- In a vacuum gate valve, a spring draws the gate off its seat. This part passes the spring's force to the gate.
- Datum: the gate's back face, valve locked; heights run away from the gate.
- Gate: 0.6 kg, with a seat 8 in diameter and 0.8 deep, and a blind M3 thread below it.
- A fixed cup of 304 surrounds the part. Its floor has an 8 mm hole and lies from 1.8 to 4.5. Above that its bore is 17.6, up to 18.
- Spring: outside 17, wire 1.5, standing on the cup's floor. It must be 10.5 long when locked, and then pushes with 50 N.
- Unlocking moves gate and part by 1.8. A wall stands at 19.25.
- High vacuum: no lubricant, no trapped air.
- 60 a year.

The spring stands on a fixed floor and has to pull the gate toward that floor. So the part is a headed post: the spring pushes its head away, and the gate follows.

The shank is 7.95, which slides in the cup's 8 mm hole and also fits the gate's seat, so the post stands square. From the seat's bottom to under the head it is 15.8 long, which sets the spring to 10.5.

The head is 17.2 across. It covers the whole spring and clears the cup by 0.2 all round. It is 1.2 thick and its top lies at 16.2. After the 1.8 stroke it is level with the cup's rim, 1.25 from the wall.

At the shank the head bends with 50 N x 3.8 mm over 25 mm of circumference, which gives about 32 MPa.

A 3.4 hole with a countersink takes a vented M3 screw, whose head lies flush with the top. It is drilled through, since a plain screw would trap air in the blind thread.

The post is turned from tin bronze bar, CuSn12. The cup is 304, and a post of 304 would slide in it dry in vacuum, where the two gall and can seize. The bronze is strong enough: it yields at about 140 MPa, and the head sees 32.

The model, in CadQuery:

```python
"""Gate post, of tin bronze CuSn12, since it slides dry in a cup of 304. z = 0 lies 6 above the gate's back face, and z runs away from the gate."""

import cadquery as cq

CLEAR = {3: 3.4, 4: 4.5, 5: 5.5, 6: 6.6, 8: 9}
SINK = 2.24  # of the diameter, for a head to ISO 10642
PILOT_PLAY = 0.05
CUP_BORE = 17.6
GATE_POST_D = 8
GATE_POST_ZS = (-6.8, 9, 10.2)

(foot, under, top), r, head, bore = GATE_POST_ZS, (GATE_POST_D - PILOT_PLAY) / 2, CUP_BORE / 2 - 0.2, CLEAR[3] / 2
post = (
    cq.Workplane("XZ")
    .polyline([(bore, foot), (r, foot), (r, under), (head, under), (head, top), (SINK * 1.5, top), (bore, top - SINK * 1.5 + bore)])
    .close()
    .revolve(360, (0, 0, 0), (0, 1, 0))
)

result = post
```
